- Where wires leave a hollow joint shaft and enter the next link, this part holds them, so that they twist only inside the shaft.
- Datum: the shaft's end face, z plus into the link. The shaft's mouth is 11 across and at least 9.9 deep; behind it the bore is 6.
- The link's web, screwed to that face, has a 14.4 recess 1.2 deep, with a 3 mm wide keyway out to radius 9.5 on one side, then a 12 hole. It ends at z 2.6.
- Screw heads, 4.5 across, stand behind the web at radius 10.
- A PTFE tube, 5 across, arrives through the shaft and ends near z 1.5; it is pushed in blind.
- The four wires continue in a silicone sleeve 3 across and 6 long, tied with 2.2 mm lacing tape that must not slip off.
- Light load. 600 a year.

No screw is needed: the shaft and the web already close on a recess, so a 14 mm flange, 0.9 thick, is simply shut in there with 0.3 of play. A print can come out 0.25 thicker, which still leaves 0.05; a flange 1 thick would then hold the web 0.05 off the shaft. A 2.6 wide key on the flange stops it from turning with the wires.

Toward the shaft, a 9 mm nose, 3 long, stands in the mouth. It opens in a funnel, 7.3 at its edge, that catches the blind end of the PTFE tube and leads it into a 5.3 seat. A 3 mm hole takes the sleeve on into the link.

There, half a 6 mm post, 4.8 high, backs the sleeve while the tape is drawn round both. A lip of 0.8 at its top keeps the tape on, and the post stays well inside the screw heads.

Key, funnel, half post and lip would take several set-ups to machine. Printed in PA12 they come in one piece, and 600 a year do not call for a mould.

The part in build123d (millimetres):

```python
"""Cable bush. Its flange, from z = 0 up, is shut in between shaft and web, and keyed in the web. Its nose takes the end of the PTFE tube (the liner), and a lip keeps the tie on its post."""

from build123d import *

LEAD_IN = 0.3
WEB_HOLE = 12
WIRE_SLEEVE_D = 3
TIE_POST_D = 6
TIE_POST_H = 4.8
LINER_SEAT_D = 5.3
BUSH_FLANGE_D, BUSH_FLANGE_T, BUSH_L, BUSH_PLAY, BUSH_SEAT_Z = 14, 0.9, 2.6, 0.2, 1.6  # in the web, whose recess is 1.2 deep: the flange may come out 0.25 thicker
BUSH_NOSE_D, BUSH_NOSE_L, BUSH_FUNNEL, BUSH_LIP, BUSH_KEY_W, BUSH_KEY_R = 9, 3, 1, 0.8, 3, 8


def turned(points):
    """A solid of revolution about z from (radius, z) corners."""
    with BuildPart() as part:
        with BuildSketch(Plane.XZ):
            Polygon(*points, align=None)
        revolve(axis=Axis.Z)
    return part.part


def tie_post_outline(d):
    """Half a round, toward x; the wires' sleeve lies in its hollow."""
    with BuildSketch() as outline:
        Circle(d / 2)
        Rectangle(d, 2 * d, align=(Align.MAX, Align.CENTER), mode=Mode.SUBTRACT)
    return outline.sketch


seat, nose, flange, body = LINER_SEAT_D / 2, BUSH_NOSE_D / 2, BUSH_FLANGE_D / 2, WEB_HOLE / 2 - BUSH_PLAY
round_part = turned([(0, BUSH_SEAT_Z), (seat, BUSH_SEAT_Z), (seat, BUSH_FUNNEL - BUSH_NOSE_L), (seat + BUSH_FUNNEL, -BUSH_NOSE_L), (nose, -BUSH_NOSE_L), (nose, 0), (flange, 0),
                     (flange, BUSH_FLANGE_T), (body, BUSH_FLANGE_T), (body, BUSH_L - LEAD_IN), (body - LEAD_IN, BUSH_L), (0, BUSH_L)])
post, lip = tie_post_outline(TIE_POST_D), tie_post_outline(TIE_POST_D + 2 * BUSH_LIP)
with BuildPart() as bush:
    add(round_part)
    with BuildSketch():
        SlotCenterPoint((-(BUSH_KEY_R + body) / 2, 0), (-body, 0), BUSH_KEY_W - 2 * BUSH_PLAY)
    extrude(amount=BUSH_FLANGE_T)
    extrude(Pos(0, 0, BUSH_L) * post, amount=TIE_POST_H, dir=(0, 0, 1))
    extrude(Pos(0, 0, BUSH_L + TIE_POST_H) * lip, amount=BUSH_LIP, dir=(0, 0, -1))
    Hole(WIRE_SLEEVE_D / 2)

result = bush.part
```
